Feet are needed, 480 a year, for every second link of a pipe crawler's chains; with a 0.3 mm latex strip bonded on, each forms a quarter of a 50 mm circle about the module's axis. From that axis, y across and z up, the chain's middle is at y = 17.5 and its pins at z = 9.23, 6 mm apart, their 2.1 mm ends standing out beyond plates 5.5 mm wide over all and 4 mm high at the waist, while a flat attachment with a 2.2 mm hole at y = 11.5 has its top at z = 12.73 and its edge at y = 9.3. A keel reaches y = 4, a rail with its top at z = 7.5 reaches y = 9 and takes up to 10 N of wall load, the sprocket's hub reaches y = 20.2, on its axis a 4.6 mm axle head goes on to y = 21.15 or a 3 mm shaft end to y = 23.85, and neighbouring feet stand 72 degrees apart round the sprocket's axis at z = 0.

The foot must reach round the chain on both sides, which suits sintered PA12 and needs no mould at 480 a year. The rim has a radius of 24.7 mm and is roughened and primed, to hold the latex.

On the inner side, a foot stops at z = 7.8, 0.3 mm above the rail, so wall load that points at the rail, from about 40 to 60 degrees up from the y axis, goes there and not into the chain. Load on the horn misses the rail, and the chain takes it. On the outer side, a horn carries the running surface down to z = 2.6 and clears the sprocket's hub by 0.5 mm and the axle's head by 0.3 mm. On its own, the horn would be too weak at its root beside the saddle, which is 1.4 mm thick and 3.7 mm wide: if one horn alone meets a weld seam, 10 N at its tip, 9.5 mm away, would bend the root with about 80 MPa, and sintered PA12 bears about 48 MPa. So the chain's plate backs the horn, whose face beside it lies at y = 20.3, 0.05 mm off. The lug is pushed against the plate as its screw is tightened; the 2 mm screw has 0.1 mm of play each way in the attachment's hole, which allows it. The horn then overhangs the plate's lower edge by 5 mm, and of these 50 N mm at most half reaches the root and bends it with 21 MPa. The push leaves 0.45 mm at the hub.

The lug is 4 mm thick at the rim. Between the pins' ends it thins to 3.4 mm, 0.25 mm clear on each side, which keeps it from turning about its one screw. The horn tapers to 1.8 mm and leaves about 1.6 mm to its neighbour round the sprocket.

A saddle lies in the link's waist. A 1.6 mm pilot, 6.5 mm deep, takes a thread-forming screw from below and has 1.2 mm of nylon on each side.

The model, in OpenSCAD:

```openscad
// Lug. A quadrant of the running circle, in the module's frame, as it sits astride the upper run of the +y chain.

$fn = 96;
eps = 0.01;

MODULE_R = 25;
PITCH = 6;
TEETH = 10;
PLATE_H = 5;
PLATE_WAIST = 4;
WAIST_R = (pow(PITCH / 2, 2) + pow(PLATE_WAIST / 2, 2) - pow(PLATE_H / 2, 2)) / (PLATE_H - PLATE_WAIST);
OUTER_GAP = 4.3;
OUTER_W = 5.5;
PIN_END_D = 2.1;
WING_TOP = 3.5;
WING_REACH = 8.2;
WING_HOLE_AT = 6;
CHAIN_Y = 17.5;  // module axis to the middle of a chain
RUN_Z = PITCH / 2 / tan(180 / TEETH);  // module axis to the pins of a straight run
// at the rim, between the ends of the chain's pins, at the horn's tip
LUG_T = 4;
LUG_WEB_T = 3.4;
LUG_TIP_T = 1.8;
LUG_INNER_Y = 4.5;
LUG_FOOT_Z = 7.8;
LUG_TIP_Z = 2.6;
TREAD_T = 0.3;  // a strip of latex, bonded to the roughened and primed rim
LUG_R = MODULE_R - TREAD_T;
// on the chain's attachment
LUG_SEAT_Z = RUN_Z + WING_TOP;
LUG_SCREW_Y = CHAIN_Y - WING_HOLE_AT;
// round the chain; more past the sprocket's hub
LUG_PLAY = 0.25;
HORN_RELIEF = 0.4;
HORN_PLAY = 0.05;  // beside the chain's plate, which backs the horn: the lug is pushed against it as its screw is tightened
LUG_PILOT_D = 1.6;
LUG_PILOT_DEPTH = 6.5;
LEAD_IN = 0.3;

foot_y = CHAIN_Y - WING_REACH - LUG_PLAY;
saddle_y = CHAIN_Y - OUTER_GAP / 2 + LUG_PLAY;
horn_y = CHAIN_Y + OUTER_W / 2 + HORN_PLAY;
plate_z = RUN_Z - PLATE_WAIST / 2;

flank = [
    [LUG_TIP_T / 2, LUG_TIP_Z],
    [LUG_WEB_T / 2, LUG_FOOT_Z],
    [LUG_WEB_T / 2, RUN_Z + PIN_END_D / 2],
    [LUG_T / 2, LUG_SEAT_Z],
    [LUG_T / 2, MODULE_R]
];

// Chamfers the mouth of a hole that runs up from the origin.
module lead_in(diameter) {
    translate([0, 0, -eps])
        cylinder(h = 3 * LEAD_IN + eps, r1 = diameter / 2 + LEAD_IN + eps, r2 = diameter / 2 - 2 * LEAD_IN);
}

// foot, seat, saddle and horn
module side_profile() {
    intersection() {
        circle(LUG_R, $fn = 360);
        polygon([
            [LUG_INNER_Y, LUG_FOOT_Z],
            [foot_y, LUG_FOOT_Z],
            [foot_y, LUG_SEAT_Z],
            [saddle_y, LUG_SEAT_Z],
            [saddle_y, RUN_Z],
            [horn_y, RUN_Z],
            [horn_y, plate_z],
            [horn_y + HORN_RELIEF, plate_z - HORN_RELIEF],
            [horn_y + HORN_RELIEF, LUG_TIP_Z],
            [MODULE_R, LUG_TIP_Z],
            [MODULE_R, MODULE_R],
            [LUG_INNER_Y, MODULE_R]
        ]);
    }
}

module flank_profile() {
    polygon(concat(flank, [for (i = [len(flank) - 1 : -1 : 0]) [-flank[i][0], flank[i][1]]]));
}

// the saddle lies in the waist of the outer link
module saddle_cut() {
    translate([0, horn_y, 0])
        rotate([90, 0, 0])
            linear_extrude(horn_y - saddle_y + eps)
                difference() {
                    translate([0, RUN_Z])
                        square(PITCH, center = true);
                    translate([0, RUN_Z + PLATE_WAIST / 2 + WAIST_R])
                        circle(WAIST_R - LUG_PLAY, $fn = 192);
                }
}

module lug() {
    difference() {
        intersection() {
            rotate([90, 0, 90])
                linear_extrude(LUG_T, center = true)
                    side_profile();
            translate([0, MODULE_R, 0])
                rotate([90, 0, 0])
                    linear_extrude(MODULE_R)
                        flank_profile();
        }
        saddle_cut();
        translate([0, LUG_SCREW_Y, LUG_SEAT_Z]) {
            translate([0, 0, -eps])
                cylinder(h = LUG_PILOT_DEPTH + eps, d = LUG_PILOT_D);
            lead_in(LUG_PILOT_D);
        }
    }
}

lug();
```
